Between a fishing reel's crank arm and its fixed drive housing we need a turning cover that keeps spray out of the bearing and sets the arm's position.

Datum: the shoulder of the 10 mm crank shaft, where a 7 mm square begins. The arm's inner face must sit 1.05 mm outside it. A screw clamps the arm toward the shoulder.

Inward from the datum, a loose 12 mm shim starts within 0.15 mm and must stay free. The fixed neck, 21 mm across, starts at 0.75 mm. An O-ring on it, 22 mm across with a 1 mm cord, is centred at 7.95 mm. A fixed ring, 24.4 mm across, starts at 9.75 mm. The arm's hub is 24.8 mm across.

The sleeve turns with the shaft, and people see it. Salt spray; 1,200 a year.

The job calls for a cup with a square hole in its floor. I turn it from 25 mm bar in 6061-T6, cut the square through and anodise it black.

The floor is 1.05 mm thick and is clamped between shoulder and arm. The screw's force therefore goes into the shaft and never squeezes the shim or the bearing. The hole is 7.04 mm square, so the sleeve slides on and turns with the shaft.

The skirt reaches 9.45 mm inward and stops 0.3 mm from the fixed ring. Its 21.7 mm bore clears the neck by 0.35 mm and squeezes the O-ring by 0.15 mm. A taper at the mouth, 0.8 mm long, leads the O-ring in. It ends before the place where the ring runs.

Outside, the sleeve is 24.4 mm across, flush with the fixed ring. Two grooves, 0.25 mm deep, leave 1.1 mm of wall.

The model, in CadQuery:

```python
"""Sleeve. z runs outward from the skirt's mouth; the datum, the shaft's shoulder, is at z = SKIRT_H."""

import cadquery as cq

FRAME_R = 32.5
TOP = 23
GEAR_Z = 8.4
GEAR_WEB = 1
SQUARE = 7
DRIVE_D = 10
RATCHET_T = 2
SHIM_T = 0.3
OUTER_Z = 42
END_PLAY = 0.15
TRUMPET_H = 10
COLLAR_R = 12.2
SHIELD_W = 4.7
SLEEVE_GROOVES = 2, 4.5
SKIRT_R = 10.85
ARM_Z = 48.5
OUTER_BEARING = (DRIVE_D, 19, 5)
SQUARE_FIT = SQUARE + 0.04
RATCHET_Z = GEAR_Z + GEAR_WEB
SQUARE_Z = RATCHET_Z + RATCHET_T
JOURNAL = OUTER_Z + OUTER_BEARING[2] + SHIM_T + END_PLAY - SQUARE_Z  # the sleeve is clamped on its shoulder, clear of the bearings
SLEEVE_Z = TOP + TRUMPET_H + SHIELD_W + 0.3
SKIRT_H = SQUARE_Z + JOURNAL - SLEEVE_Z


def turned(*points):
    """Revolves a half section of (r, z) points."""
    return cq.Workplane("XZ").polyline(points).close().revolve(360, (0, 0, 0), (0, 1, 0))


def groove(root, z, width):
    return turned((root / 2, z), (FRAME_R, z), (FRAME_R, z + width), (root / 2, z + width))


def square_hole():
    return cq.Workplane("XY").box(SQUARE_FIT, SQUARE_FIT, 60)


high = ARM_Z - SLEEVE_Z
sleeve = turned((SKIRT_R + 0.3, 0), (COLLAR_R - 0.4, 0), (COLLAR_R, 0.4), (COLLAR_R, high - 1.5), (COLLAR_R - 1.5, high),
                (0, high), (0, SKIRT_H), (SKIRT_R, SKIRT_H), (SKIRT_R, 0.8))
for z in SLEEVE_GROOVES:
    sleeve = sleeve.cut(groove(2 * COLLAR_R - 0.5, z, 0.6))
sleeve = sleeve.cut(square_hole())

result = sleeve
```
